We need the right-hand side wall of a low rail cart, to cover the side of its frame. Measure down from the deck's underside and back from the front end plate's inner face.

The wall runs between the end plates, whose inner faces are 2,476 mm apart. Its outer face lies 6 mm inside the deck's edge. Five outriggers, 6 mm thick, meet its inner face at 213, 653, 1,093, 1,533 and 2,263 back, and reach 138 down.

Two grease nipples behind it, 169 down, are served from the side with a coupler 16 mm across. Lifting bars pass underneath with their tops 179 down. It carries no payload, but expect a 500 N kick on the lower edge. Dusty hall. 40 a year.

The wall has to cover the outriggers yet leave the nipples within reach. A depth of 148 mm hides the outriggers' ends by 10 mm. It stops 21 mm above the nipples' centres, so the 8 mm radius of the coupler passes below with 13 mm to spare, and the lifting bars pass lower still.

It is one flat S235 plate, 2,476 x 148 x 4, laser-cut. If a 500 N kick at the lower edge is carried by about 300 mm of length, it bends the plate at the deck with 74 N m. That is 74,000 / (300 x 4² / 6) = 92 MPa, against 235, before the outriggers help.

There are no folds or holes. The two lower edges are the only free ones, so they are broken by 0.25 mm for hands and paint. The other edges are closed by welds to deck and end plates.

The part in build123d (millimetres):

```python
"""Right skirt.

x runs back from the middle of its length, 1238 behind the front end plate's inner face; y up from the deck's underside; z outward from the wall's inner face.
"""

from build123d import *

EDGE_BREAK = 0.25  # on the free cut edges of pieces that are too long to tumble
DECK_L = 2500
DECK_LIP = 6
END_T = 6
INNER_Y = DECK_LIP + END_T
INNER_L = DECK_L - 2 * INNER_Y
SKIRT_T, SKIRT_H = 4, 148

with BuildPart() as skirt:
    with BuildSketch():
        Rectangle(INNER_L, SKIRT_H, align=(Align.CENTER, Align.MAX))
    extrude(amount=SKIRT_T)
    chamfer(skirt.edges().filter_by(Axis.X).group_by(Axis.Y)[0], EDGE_BREAK)

result = skirt.part
```
